Please design the bearing that lets a monitor arm's head pan left and right.

It lies on a flat aluminium seat, 30 mm across, with a 13 mm hole through 7.5 mm of metal. A nylon washer closes the hole's far end and must stay free to bear on the metal. A steel pivot, 9.95 mm in diameter, runs through the hole. On top turns an aluminium link whose underside is partly cored away, so that about 340 mm² of it touches.

A spring-loaded bolt squeezes the whole stack with 1.8 kN, all the time. The screen adds a tipping moment of up to 16 N m. The head turns 93° each way by hand, must move without jerks, and must stay where it is left. No aluminium may rub on aluminium or on the pivot. Rooms are at 10 to 40 °C. We build 60,000 arms a year.

Two surfaces need lining, the flat seat and the hole, and one flanged bush covers both. Moulded acetal slides smoothly against painted or bare metal.

The flange is the full 30 mm across. Holding the link against tipping about its edge takes 16 N m / 15 mm = 1.07 kN, so the bolt's 1.8 kN keeps the link from tipping. The mean pressure on the flange is 1,800 / 340 = 5.3 MPa, with more at the loaded edge, so its creep is to be tested. The flange is 2.5 mm thick.

The sleeve is 12.8 mm outside and 7 mm long, so it ends 0.5 mm short of the washer and never carries the squeeze. Its bore is 10.1 mm, for a free fit on the pivot. Bore and sleeve have 0.6° of draft, and the mould parts at the flange, so no slide is needed.

The model, in CadQuery:

```python
"""Pan bush."""

from math import radians, tan
import cadquery as cq

CHEEK = 15
TONGUE_TOP = -11
TONGUE_ROOF = -18.5
PAN_RING = 2.5
PAN_SLEEVE = 13
PAN_PIN = 10


def lean(length, angle):
    return length * tan(radians(angle))


SLEEVE_END = TONGUE_ROOF - TONGUE_TOP + 0.5

bore, r = PAN_PIN / 2 + 0.05, PAN_SLEEVE / 2 - 0.1

result = (
    cq.Workplane("XZ")
    .polyline([
        (bore, SLEEVE_END),
        (r - lean(-SLEEVE_END, 0.6), SLEEVE_END),
        (r, 0),
        (CHEEK, 0),
        (CHEEK, PAN_RING),
        (bore + lean(PAN_RING - SLEEVE_END, 0.6), PAN_RING),
    ])
    .close()
    .revolve(360, (0, 0, 0), (0, 1, 0))
)
```
